- A toy's gear train splits here: one path goes on to the driving wheel, the other to a slow crank.
- Datum: this gear's axis, and the gearbox floor as height 0, millimetres. All teeth are module 0.5, 20 degrees.
- It runs on a fixed 1.5 steel pin, which stands in a boss 3.5 across and 1.45 high and reaches up to 7.6. The lid's underside is at 6.2.
- Driven by a 9-tooth pinion, 8.25 away, from 2.0 to 4.2 high, profile shift +0.4. This gear turns 2.67 times slower.
- Drives a 24-tooth gear, 12 away, 2.2 to 4.0 high, shift +0.4, at equal speed.
- Drives a 33-tooth gear, on the same axis as the 24-tooth one, 12 away, 0.2 to 2.0 high, shift -0.2, 2.2 times slower.
- A wheel 12.7 across, 8.25 away, passes from 4.2 to 6.0 high.
- 450 rpm, greased; up to 45 mN m with the motor stalled. 200,000 a year.

Both driven gears turn about one axis, so their two speeds need two sets of teeth. Moulded as one piece, they cannot slip on each other. Acetal runs on steel with a little grease and needs no bush.

The upper wheel has 24 teeth: 9 x 2.67 for the pinion, and equal to the gear it drives. Its shift of -0.4 answers the +0.4 of both mates, so both centre distances stay standard. Stalled, its teeth see 45 / 6 = 7.5 N on a 1.8 mm face. The lower pinion has 15 teeth, which gives 2.2 against 33.

The pin's boss stands in the way of that pinion. I hollow its underside, 4.1 mm across and 1.4 mm deep, so the gear drops over the boss and rides on its top. Above the wheel a 3.3 mm hub passes the neighbouring wheel with 0.25 mm to spare and ends 0.1 mm under the lid. That makes the 1.6 mm bore 4.5 mm long, which keeps the gear from tilting, with 0.25 mm of end float.

CAD program (CadQuery, mm):

```python
"""Third gear. Its wheel passes the drive on to the main shaft; its pinion turns the crank.
Z counts from the ground under the toy: the gearbox floor, the brief's height 0, is at Z = 20."""

import math
import cadquery as cq

DRAFT = 0.75
RUN = 0.1
PLAY = 0.1
MODULE, PRESSURE, BACKLASH, SHIFT = 0.5, 20, 0.12, 0.4  # the pinions' shift, in modules
WHEEL = (1.1, 1.2, 0.05)
CRANK_FORM = (1.1, 1.35, BACKLASH / 2)
BIG_TEETH = 24
TAKEOFF_TEETH = 15
PIN_D = 1.5
HUB_D = 3.3
FACE, GAP = 1.8, 0.2  # the gears' width, and the air between their levels
DECK_Z = 18.8
PLATE = 1.2
CRANK_Z = DECK_Z + PLATE + GAP
MAIN_Z = CRANK_Z + FACE + GAP
SECOND_Z = MAIN_Z + FACE + GAP
THIRD_SEAT = CRANK_Z + 1.4
LID_Z = SECOND_Z + FACE + GAP


def tooth_angle(teeth, shift, radius, thinned=BACKLASH / 2):
    """Half the angle that an involute tooth takes at that radius."""
    def involute(angle):
        return math.tan(angle) - angle
    pressure, pitch = math.radians(PRESSURE), MODULE * teeth / 2
    thick = MODULE * (math.pi / 2 + 2 * shift * math.tan(pressure)) - thinned
    return thick / 2 / pitch + involute(pressure) - involute(math.acos(min(pitch * math.cos(pressure) / radius, 1)))


def spur(teeth, z0, z1, shift, form, turn=0):
    """Involute teeth between two heights; with turn 0 a tooth points along X, with 0.5 a gap."""
    pitch, (addendum, dedendum, thinned) = MODULE * teeth / 2, form
    root, tip, base = pitch + MODULE * (shift - dedendum), pitch + MODULE * (shift + addendum), pitch * math.cos(math.radians(PRESSURE))

    def at(k, radius, side):
        angle = 2 * math.pi * (k + turn) / teeth + side * tooth_angle(teeth, shift, radius, thinned)
        return radius * math.cos(angle), radius * math.sin(angle)

    outline = cq.Workplane("XY", origin=(0, 0, z0)).moveTo(*at(0, base, -1))
    for k in range(teeth):
        outline = (
            outline
            .threePointArc(at(k, (base + tip) / 2, -1), at(k, tip, -1))
            .lineTo(*at(k, tip, 1))
            .threePointArc(at(k, (base + tip) / 2, 1), at(k, base, 1))
            .lineTo(*at(k, root, 1))
            .lineTo(*at(k + 1, root, -1))
            .lineTo(*at(k + 1, base, -1))
        )
    return outline.close().extrude(z1 - z0)


def axle_bore(d, recess_d, chamfer_size=0.15):
    """The gear's bore, with a lead-in at its lower end, and the drafted recess below it."""
    recess_r = recess_d / 2
    mouth_r = recess_r + (THIRD_SEAT - CRANK_Z) * math.tan(math.radians(DRAFT))
    return (
        cq.Workplane("XZ")
        .polyline([
            (0, CRANK_Z),
            (mouth_r, CRANK_Z),
            (recess_r, THIRD_SEAT),
            (d / 2 + chamfer_size, THIRD_SEAT),
            (d / 2, THIRD_SEAT + chamfer_size),
            (d / 2, LID_Z),
            (0, LID_Z),
        ])
        .close()
        .revolve(360, (0, 0), (0, 1))
    )


pinion = spur(TAKEOFF_TEETH, CRANK_Z, MAIN_Z, SHIFT / 2, CRANK_FORM)
wheel = spur(BIG_TEETH, MAIN_Z, MAIN_Z + FACE, -SHIFT, WHEEL, turn=0.5)
hub = cq.Workplane("XY", origin=(0, 0, MAIN_Z)).circle(HUB_D / 2).extrude(LID_Z - PLAY - MAIN_Z)

result = pinion.union(wheel).union(hub).cut(axle_bore(PIN_D + RUN, HUB_D + 0.8))
```
